- Removable cover over an aircraft's battery bay; it comes off at every battery change.
- Datum: centre of its rim, z = 0 at the underside, x to the left, y to the rear.
- It bears on a ring gasket from 92 to 107 mm radius, held by six M3 thumb screws at 98 mm radius, at 30 degrees and every 60. Their heads are 10 mm across and start 8 mm above the surface they clamp.
- Inside: a battery 92 mm (x) by 150 mm (y), edges rounded 5 mm, up to z = 18.5. Its leads loop up to z = 44 within about 50 mm of the centre, and come down at about 70 mm.
- On top, in the middle: a vent cap with a 19.6 mm stem.
- A 5 mm lamp that shows to the rear and upward. Its lead leaves high on the side toward -x, through a 3.4 mm rubber sleeve.
- Rain and sun; low mass. 60 a year.

A light cover of this size, 60 times a year, calls for a vacuum-formed shell. I form it from 2 mm ABS, which ends at about 1.6 mm, over a raised tool. Bare ABS turns brittle in the sun, so the outside is painted white.

The wall rises from the rim at 45 degrees. That follows the battery's rounded corners and clears them by about 2.5 mm. Above it a turret, 110 mm across at its foot and 98 at the top, rises to 76 mm and ends in a small flat for the vent cap, whose stem gets a 20 mm hole. The turret's sides lean 17 degrees, so the tool releases.

At the screws' radius the sloping wall would be in the way. Six notches with 6 degrees of draft bring the sheet down to a flat land there, and leave room for the heads. Holes of 4 mm allow for the scatter of a formed part.

The lamp's 5.4 mm hole is drilled square to the slope, and so points up and back. The lead's 3 mm hole squeezes its sleeve.

The part in CadQuery (millimetres):

```python
"""Dome."""

import math
import cadquery as cq

ARMS = 6
ARM_STEP = 360 // ARMS
SWITCH_AZIMUTH = 90
SLEEVE_HOLE = 3
DOME_SHEET, DOME_WALL, RIM_R = 2, 1.6, 107  # the rim is the land that bears on the gasket
DOME_R, TURRET_R, TURRET_TOP_R, TURRET_H, DOME_H = 106, 55, 49, 72, 76
DOME_NECK_BLEND, DOME_TOP_BLEND, CROWN_R = 10, 13, 20
DOME_SCREW_R, DOME_SCREW_START, SCALLOP_R, SCALLOP_DRAFT = 98, 30, 5, 6
LAMP_R, LAMP_HOLE, DOME_LEAD_Z = 71, 5.4, 61
VENT_HOLE = 20


def sin(a):
    return math.sin(math.radians(a))


def cos(a):
    return math.cos(math.radians(a))


def tan(a):
    return math.tan(math.radians(a))


def polar(r, a):
    return r * cos(a), r * sin(a)


def half_section(*corners):
    """A section to revolve about Z. A corner is (r, z) or (r, z, fillet)."""
    section = cq.Sketch().polygon([c[:2] for c in corners + corners[:1]])
    for r, z, *finish in corners:
        if finish:
            corner = cq.selectors.NearestToPointSelector((r, z, 0))
            section = section.vertices(corner).fillet(finish[0]).reset()
    return section


DOME_SCREWS = [polar(DOME_SCREW_R, DOME_SCREW_START + k * ARM_STEP) for k in range(ARMS)]
SKIN_CLEAR = 4  # screws pass a formed skin with room to spare


def dome_body(inset):
    """The solid under the dome's outside, or inset from it, standing on z = 0."""
    section = half_section(
        (-20, -10),
        (DOME_R + DOME_WALL + 10, -10),
        (TURRET_R, TURRET_FOOT, DOME_NECK_BLEND),
        (TURRET_TOP_R, TURRET_H, DOME_TOP_BLEND),
        (CROWN_R, DOME_H, 40),
        (-20, DOME_H),
    )
    if inset:
        section = section.wires().offset(-inset, mode="i").reset()
    section = section.push([(DOME_R, DOME_H - 4)]).rect(2 * DOME_R, 2 * DOME_H, mode="i").reset()
    body = cq.Workplane("XZ").placeSketch(section).revolve(360, (0, 0, 0), (0, 1, 0))

    # a notch for each screw
    notch_r = SCALLOP_R + inset - (5 + DOME_WALL - inset) * tan(SCALLOP_DRAFT)
    notches = (
        cq.Workplane("XY", origin=(0, 0, -5))
        .polarArray(DOME_SCREW_R + 15, DOME_SCREW_START, 360, ARMS)
        .slot2D(30 + 2 * notch_r, 2 * notch_r)
        .extrude(40, taper=-SCALLOP_DRAFT)
    )
    body = body.cut(notches)
    if not inset:
        body = body.edges().filter(lambda e: e.geomType() not in ("LINE", "CIRCLE")).fillet(DOME_SHEET)

    above = cq.Workplane("XY").box(4 * DOME_R, 4 * DOME_R, 2 * DOME_H, centered=(True, True, False))
    body = body.intersect(above)
    if not inset:
        body = body.union(cq.Workplane("XY").circle(RIM_R + DOME_SHEET).extrude(DOME_WALL))
    return body


LAMP_SEAT = cq.Plane(
    origin=(*polar(LAMP_R, SWITCH_AZIMUTH), DOME_WALL + DOME_R - LAMP_R),
    xDir=(1, 0, 0),
    normal=(*polar(1, SWITCH_AZIMUTH), 1),
)
TURRET_FOOT = DOME_WALL + DOME_R - TURRET_R
TURRET_LEAN = (TURRET_R - TURRET_TOP_R) / (TURRET_H - TURRET_FOOT)
DOME_LEAD_SEAT = cq.Plane(
    origin=(TURRET_LEAN * (DOME_LEAD_Z - TURRET_FOOT) - TURRET_R, 0, DOME_LEAD_Z),
    xDir=(0, 1, 0),
    normal=(-1, 0, TURRET_LEAN),
)

result = (
    dome_body(0)
    .cut(dome_body(DOME_WALL))
    .cut(cq.Workplane("XY").circle(RIM_R + 5).circle(RIM_R).extrude(DOME_H))
    .cut(cq.Workplane("XY").circle(VENT_HOLE / 2).extrude(DOME_H))
    .cut(cq.Workplane("XY").pushPoints(DOME_SCREWS).circle(SKIN_CLEAR / 2).extrude(DOME_H))
    .cut(cq.Workplane(LAMP_SEAT).circle(LAMP_HOLE / 2).extrude(2 * DOME_WALL, both=True))
    .cut(cq.Workplane(DOME_LEAD_SEAT).circle(SLEEVE_HOLE / 2).extrude(2 * DOME_WALL, both=True))
)
```
